- Closes the battery opening under a robot's base and lets cooling air in.
- Datum: the base's flat underside, below the axle's middle, 44 mm above the floor; x to the robot's left, y back.
- Opening: 146 mm wide about x = 0, from y = -73.5 to 81, then a tongue 46 mm wide about x = 15, on to y = 98.
- Base: M4 threads at x = ±79, y = ±45.
- A parking leg's housing, 29 mm wide about x = -48, comes down to the underside from y = -50 forward.
- Air: up to 11 m³/h, drawn by a small fan above.
- It carries only itself; the battery has its own holder. Wet floors and dust below.
- Removed for each battery change. Make 30 a year.

Nothing rests on this cover, so a flat sheet is enough: 1.5 mm 5052, laser-cut and deburred, with no bends. It takes little of the 44 mm under the base and stands wet floors without paint.

The outline follows the opening. It is 174 mm wide, which gives the four screws 14 mm of overlap at each side, and its rear tongue overlaps by 3 mm all round. At the front the overlap is only 1.5 mm.

A 32 mm wide notch runs back to y = -46 and clears the leg's housing by 1.5 mm a side.

Air enters by 22 slots of 40 x 3 mm, about 2,600 mm² in all. At 11 m³/h the air passes at 1.2 m/s, slow enough to cost the fan little. Webs of 5 mm between the slots keep the sheet firm.

The model, in build123d:

```python
"""Belly cover. Its top face, at z = 1.5, lies against the base's underside."""

from build123d import *

SIDES = (1, -1)
CLEAR = {3: 3.4, 4: 4.5, 5: 5.5, 6: 6.6, 8: 9}


def grid(x, y):
    """The four corners x and y off the middle."""
    return [(i * x, j * y) for i in SIDES for j in SIDES]


BATTERY_AT = (15, -10)
BELLY_T, BELLY_SCREWS = 1.5, grid(79, 45)
BELLY_COVER = (174, -75, 84, 52, 101)
BELLY_NOTCH_W, BELLY_NOTCH_Y = 32, -46  # for the front leg
BELLY_MIDDLE = (BATTERY_AT[0], 12)
FRONT_LEG_AT = (-48, 178, 123)


def belly_outline(wide, front, back, tongue_w, tongue_end):
    with BuildSketch() as outline:
        with Locations((0, front)):
            RectangleRounded(wide, back - front, 8, align=(Align.CENTER, Align.MIN))
        with Locations((BATTERY_AT[0], 0)):
            RectangleRounded(tongue_w, tongue_end, 3, align=(Align.CENTER, Align.MIN))
    return outline.sketch


def belly_blank():
    with BuildSketch() as blank:
        add(belly_outline(*BELLY_COVER))
        with Locations((FRONT_LEG_AT[0], BELLY_NOTCH_Y)):
            RectangleRounded(BELLY_NOTCH_W, 60, 5, align=(Align.CENTER, Align.MAX), mode=Mode.SUBTRACT)
        with Locations(*BELLY_SCREWS):
            Circle(CLEAR[4] / 2, mode=Mode.SUBTRACT)
        with Locations(BELLY_MIDDLE), GridLocations(8, 56, 11, 2):  # the cooling air's inlet
            SlotOverall(40, 3, rotation=90, mode=Mode.SUBTRACT)
    return blank.sketch


with BuildPart() as cover:
    extrude(belly_blank(), BELLY_T)

result = cover.part
```
